A crawler's camera lift swings on a shaft that needs an outboard bearing on the robot's right. This part carries it. The datum is the shaft's axis; sideways sizes are from the robot's mid-plane.
- Bracket: its side face is at 19 mm. It offers metal from about 17 to 48 mm ahead of the axis and from 15 to 42 mm behind. Between them the arm swings, out to 17 mm.
- Bush: 18 mm outside, 4 mm long, with a 22 mm flange on the inner side.
- A link pivot sits 40 mm ahead and 10.5 mm below. Its 6 mm spigot passes into the bracket, and its screwed-down collar seats at 23 mm.
- Deck: 14.5 mm below the axis.
- Bearing load: 1,000 N, fore and aft.
- It must come off for a new bush and go back in line.
- Wet, with sewage. Make 20 a year.

The bearing has to bridge a gap in the bracket, so the cheek is a flat plate, 88 mm long, fixed at both ends. The bush and the pivot's collar set its thickness at 4 mm. At 1,000 N the bush presses on its seat with 1,000 / (18 × 4) = 14 MPa, and at least 5 mm of metal stands above and below the bore.

For location it uses what is already there: the link pivot's 6 mm spigot at the front, and a 3 mm dowel 36 mm behind the axis. These two lie 76 mm apart, so the bush comes back in line after a change. The pivot's collar clamps the front. At the rear a pad thickens the plate to 9 mm, so an M4 screw's head can sink in 4.5 mm.

It is milled from 6061-T6 plate and left bare; how long it lasts in sewage is to be tested. The bush's seat and both locating holes are cut in one set-up.

CAD program (build123d, mm):

```python
"""Right cheek.

x runs to the robot's left from its mid-plane, y to the rear from the middle axle, and z up from the floor.
The lift shaft's axis, the brief's datum, lies at y = 122, z = 98.
"""

from build123d import *

CLEAR = {2: 2.4, 2.5: 2.9, 3: 3.4, 4: 4.5, 5: 5.5}
HEAD = {2: 3.8, 2.5: 4.5, 3: 5.5, 4: 7}  # ISO 4762
lead_in = 0.4
crown_z = 83.5
pivot_y, pivot_z = 122, 98
link_ahead, link_below = 40, 10.5
link_y, link_z = pivot_y - link_ahead, pivot_z - link_below
bracket_half, bracket_y, tail_z = 19, (74, 164), 104
cheek_t, cheek_top, cheek_pad, cheek_screw_at, cheek_dowel_at = 4, 112, 5, (151, 95), (158, 90)
cheek_out, cheek_low = bracket_half + cheek_t, crown_z + 0.15
sleeve_d = 7
sleeve_seat = 6
head_pin_d = 8
bush_wall = 1
journal_d = 16
lift_bush_d, link_bush_d, arm_bush_d = (d + 2 * bush_wall for d in (journal_d, sleeve_d, head_pin_d))
X = Vector(1, 0, 0)
Y = Vector(0, 1, 0)
FOOT = (Align.CENTER, Align.CENTER, Align.MIN)


def outline(*corners):
    """A polygon; a third number rounds that corner."""
    with BuildSketch() as sketch:
        Polygon(*[c[:2] for c in corners], align=None)
        for u, v, r in [c for c in corners if len(c) == 3]:
            fillet(sketch.vertices().sort_by_distance((u, v, 0))[0], r)
    return sketch.sketch


def station(axis, at):
    """The sketch plane square to an axis: (y, z) for X, (x, z) for Y, (x, y) for Z."""
    return Plane.YZ.offset(at) if axis == X else Plane.XZ.offset(-at) if axis == Y else Plane.XY.offset(at)


def pad(sketch, axis, a, b, mode=Mode.ADD):
    extrude(station(axis, min(a, b)) * sketch, amount=abs(b - a), dir=axis, mode=mode)


def mouths(points, axis, at, way):
    """A plane for each hole that starts at this station and runs along the axis (way 1) or against it (way -1)."""
    return [Plane(station(axis, at).from_local_coords(p), z_dir=axis * way) for p in points]


def drill(planes, d, depth, sink=0):
    """Holes; sink is the diameter of a 90 degree countersink or lead-in."""
    with Locations(*planes):
        Cylinder(d / 2, depth, align=FOOT, mode=Mode.SUBTRACT)
        if sink:
            Cone(sink / 2, d / 2, (sink - d) / 2, align=FOOT, mode=Mode.SUBTRACT)


def bore(planes, d, depth):
    drill(planes, d, depth, d + 2 * lead_in)


def counterbore(planes, d, depth, sunk):
    drill(planes, CLEAR[d], depth)
    drill(planes, HEAD[d] + 0.5, sunk)


s = -1

front, back = bracket_y
with BuildPart() as plate:
    pad(outline((front + 2, cheek_low), (back, cheek_low), (back, tail_z, 1), (pivot_y + 2, cheek_top, 10), (pivot_y - 14, cheek_top, 10), (front + 2, tail_z - 1, 1)), X, s * bracket_half, s * cheek_out)
    pad(outline((pivot_y + 10, cheek_low), (back, cheek_low), (back, tail_z - 1.5, 1), (pivot_y + 17, tail_z - 1.5, 2), (pivot_y + 10, pivot_z - 2, 2)), X, s * cheek_out, s * (cheek_out + cheek_pad))
    bore(mouths([(pivot_y, pivot_z)], X, s * bracket_half, s), lift_bush_d, cheek_t)
    drill(mouths([(link_y, link_z)], X, s * bracket_half, s), sleeve_seat, cheek_t)
    drill(mouths([cheek_dowel_at], X, s * bracket_half, s), 3, cheek_t + cheek_pad)
    counterbore(mouths([cheek_screw_at], X, s * (cheek_out + cheek_pad), -s), 4, cheek_t + cheek_pad, 4.5)

result = plate.part
```
